- What it guards: a belt loop that runs the length of a robot's moving vertical arm. Hands must stay out from the front and the left, but a fitter should see the belt.
- Fixing: two 12 mm thick end plates, flush at the front, each with two M4 threads. From the lower left thread: x = 0 and 44, z = 0 and 956. The arm ends 6 mm beyond the upper threads.
- Belt: 20 mm wide. Its strands run at x = −11 and 37, between 6.5 and 26.5 mm behind the plates' front.
- Two clamps slide along inside, from 3.5 mm behind that front. The left one reaches out to x = −23. The right one enters from the right side over much of the length.
- The arm speeds up at about 6 m/s², so mass counts.
- 500 a year.

The right-hand clamp comes in from the side, so that side must stay open. This leaves an angle: a front 88 mm wide and one return of 34 mm on the left. The return reaches behind the belt's rear edge and leaves 9.5 mm beside the left clamp.

One fold also stiffens the sheet over the 956 mm between its screws, but only along the left. A plain right edge is too soft: the twisting stiffness then rests on J = 120.5 × 1.5³ / 3 = 136 mm⁴, so a push of 20 N in the middle of that edge moves it 20 × 88² × 956 / (4 × 80,000 × 136) = 3.4 mm, and the clamps slide 3.5 mm behind it. So this edge has a 20 mm lip, folded to the front, away from the clamps. Even by itself the lip yields only 20 × 956³ / (48 × 210,000 × 1.5 × 20³ / 12) = 1.7 mm, which leaves 1.8 mm to the clamps.

With the lip I can use 1.5 mm DC01, and the cover weighs (88 + 34 + 20) × 973 × 1.5 × 7.85 / 10⁶ = 1.6 kg, less its slots.

Two groups of six slanted slots show the belt. They are 74 mm long and 4 mm wide. At 5 mm a whole finger does not pass, but a fingertip reaches in, and the clamps slide only 3.5 + 1.5 = 5 mm behind the cover's outer face. ISO 13857 asks for 10 mm behind slots of 4 to 6 mm, but for only 2 mm behind slots of up to 4 mm.

Four 4.5 mm holes meet the threads in the end plates. The blank is laser-cut, and its edges are brushed to 0.3 mm because people handle the arm.

CAD program (build123d, mm):

```python
"""Arm cover.

The origin is the lower left corner of the cover's front face, and y runs to the rear; the lip stands out to the front. The brief's lower left thread lies at x = 34, z = 11.
"""

from functools import cache
from build123d import *

Y = Vector(0, 1, 0)
Z = Vector(0, 0, 1)
CUT = Mode.SUBTRACT
CLEAR = {3: 3.4, 4: 4.5, 5: 5.5, 6: 6.6, 8: 9}
COVER_T = 1.5
EDGE_BREAK = 0.3  # brushed on at the bench, where sheet or plate is too large for the tumbler and a hand meets it
STAGE1_Z = (595, 1427)
STAGE_END_H = 56
END_PLATE_T = 12
ARM_TOP = STAGE1_Z[1] + STAGE_END_H + END_PLATE_T
ARM_COVER_X = (-284, -196)
ARM_COVER_Z = 522
ARM_COVER_RETURN = 34
ARM_COVER_LIP = 20  # stiffens the right edge, clear of the clamps
ARM_COVER_SCREWS = (-250, -206)
ARM_SLOT, ARM_SLOT_TOPS, ARM_SLOT_PITCH, ARM_SLOTS = (74, 4), (1306, 966), 20, 6  # no wider, or a fingertip reaches the clamps


def rods(points, way, d, length, mode=Mode.ADD):
    with Locations(*[Plane(Vector(p), z_dir=way) for p in points]):
        Cylinder(d / 2, length, align=(Align.CENTER, Align.CENTER, Align.MIN), mode=mode)


def holes(points, way, d, depth):
    rods(points, way, d, depth, CUT)


def sketch(plane, corners):
    """A closed outline; a corner's third number is its radius."""
    with BuildSketch(plane) as outline:
        Polygon(*[c[:2] for c in corners], align=None)
        for u, v, r in (c for c in corners if len(c) > 2):
            fillet(outline.vertices().sort_by_distance((u, v, 0))[0], r)
    return outline.sketch


def prism(plane, corners, depth, mode=Mode.ADD):
    extrude(sketch(plane, corners), amount=depth, dir=plane.z_dir, mode=mode)


def slots(plane, points, size, angle, depth):
    with BuildSketch(plane) as field, Locations(*points):
        SlotOverall(*size, rotation=angle)
    extrude(field.sketch, amount=depth, mode=CUT)


def folded(plane, line, t, depth):
    """Sheet to the left of a square-cornered line; a corner's third number is its inside radius, else one thickness."""
    ways = [(Vector(b[:2]) - Vector(a[:2])).normalized() for a, b in zip(line, line[1:])]
    near, far = [], []
    for k, corner in enumerate(line):
        before, after = ways[max(k - 1, 0)], ways[min(k, len(ways) - 1)]
        turn, r = round(before.cross(after).Z), corner[2] if len(corner) > 2 else t
        across = Vector(corner[:2]) + Z.cross(before + after if turn else after) * t
        near.append((*corner[:2], r + t * (turn > 0)) if turn else corner[:2])
        far.append((across.X, across.Y, r + t * (turn < 0)) if turn else (across.X, across.Y))
    prism(plane, near + far[::-1], depth)


def break_edges(part, t):
    """The cut edges on both faces of a sheet."""
    beside = {}
    for face in part.faces():
        for edge in face.edges():
            beside.setdefault(edge, []).append(face.normal_at(edge @ 0.5))
    square_edges = [edge for edge, normals in beside.items() if abs(normals[0].dot(normals[-1])) < 0.01]
    chamfer([edge for edge in square_edges if (edge.radius > CLEAR[8] if edge.is_closed else abs(edge.length - t) > 0.01)], EDGE_BREAK)


def at_y(y):
    """Sketch in x and z, extrude toward -y."""
    return Plane.XZ.offset(-y)


def at_z(z):
    return Plane.XY.offset(z)


END_PLATE_ZS = (STAGE1_Z[0] - STAGE_END_H - END_PLATE_T, ARM_TOP - END_PLATE_T)


@cache
def make_arm_cover(brushed=True):
    (x0, x1), t = [x - ARM_COVER_X[0] for x in ARM_COVER_X], COVER_T
    with BuildPart() as part:
        folded(at_z(0), [(x0, ARM_COVER_RETURN), (x0, 0), (x1 - t, 0), (x1 - t, -ARM_COVER_LIP)], t, ARM_TOP - ARM_COVER_Z)
        slots(at_y(t), [(x1 / 2, top - k * ARM_SLOT_PITCH - ARM_COVER_Z) for top in ARM_SLOT_TOPS for k in range(ARM_SLOTS)], ARM_SLOT, 47, t)
        holes([(x - ARM_COVER_X[0], 0, z + END_PLATE_T / 2 - ARM_COVER_Z) for x in ARM_COVER_SCREWS for z in END_PLATE_ZS], Y, CLEAR[4], t)
        if brushed:
            break_edges(part, t)
    return part.part


result = make_arm_cover()
```
